Needed: the seal between a motor's terminal box and its lid, 3,000 a year, IP54 in coolant splash. The lid is opened for wiring and closed again by hand. All sizes in mm from the box's centre.

- Rim and lid: 240 × 278 outside, corner radius 10.
- The box's inner wall face lies 4 inside that outline. It steps in to 26 from both sides at each corner, and to 22 from the long sides for |y| under 12.
- Six screws at x ±110, y 0 and ±129, each through a metal stop ⌀9 that holds the gap at 2.
- The lid is a thin casting; the seal must not bow it between screws.
- Nothing may show outside the rim.

Screws up to 220 mm apart on a thin lid call for a seal that closes under little force. Closed-cell nitrile foam does. At 3 mm free and 2 mm closed it is squeezed by a third, and the stops take the screws' clamping.

It is one flat piece from a steel-rule die, 239 × 277 mm, so its edge stays 0.5 mm inside the rim. On the straights the rim offers only 4 mm of metal. I let the foam run 2 mm past the inner wall face, which makes the strip 5.5 mm wide: easier to handle, and still sealing if it is laid slightly askew.

At the screws the inner edge steps in with the wall, so foam lies between every screw and the inside. Holes of 10 mm clear the stops, and at least 4 mm of foam remains round them.

The model, in build123d:

```python
"""Lid gasket."""

from build123d import *

BOX_W = 240
BOX_L = 278
BOX_R = 10
BOX_WALL = 4
NOTCH = 22
GASKET_T = 3
LID_STOP_D = 9
LID_SCREWS = [(x * (BOX_W / 2 - 10), y * (BOX_L / 2 - 10)) for x in (-1, 1) for y in (-1, 0, 1)]
CUT = Mode.SUBTRACT


def box_outline(inset=0):
    """The wall at the rim, which steps in round the lid's six screws."""
    with BuildSketch() as outline:
        Rectangle(BOX_W - 2 * inset, BOX_L - 2 * inset)
        with GridLocations(BOX_W, BOX_L, 2, 2):
            Rectangle(2 * (NOTCH + inset), 2 * (NOTCH + inset), mode=CUT)
        with GridLocations(BOX_W, 0, 2, 1):
            Rectangle(2 * (NOTCH - 4 + inset), NOTCH - 6 + 2 * inset, mode=CUT)
        fillet(outline.vertices(), 4)
    return outline.sketch


inside = box_outline(BOX_WALL + 2)
with BuildPart() as gasket:
    with BuildSketch():
        RectangleRounded(BOX_W - 1, BOX_L - 1, BOX_R)
        add(inside, mode=CUT)
        with Locations(*LID_SCREWS):
            Circle(LID_STOP_D / 2 + 0.5, mode=CUT)
    extrude(amount=GASKET_T)

result = gasket.part
```
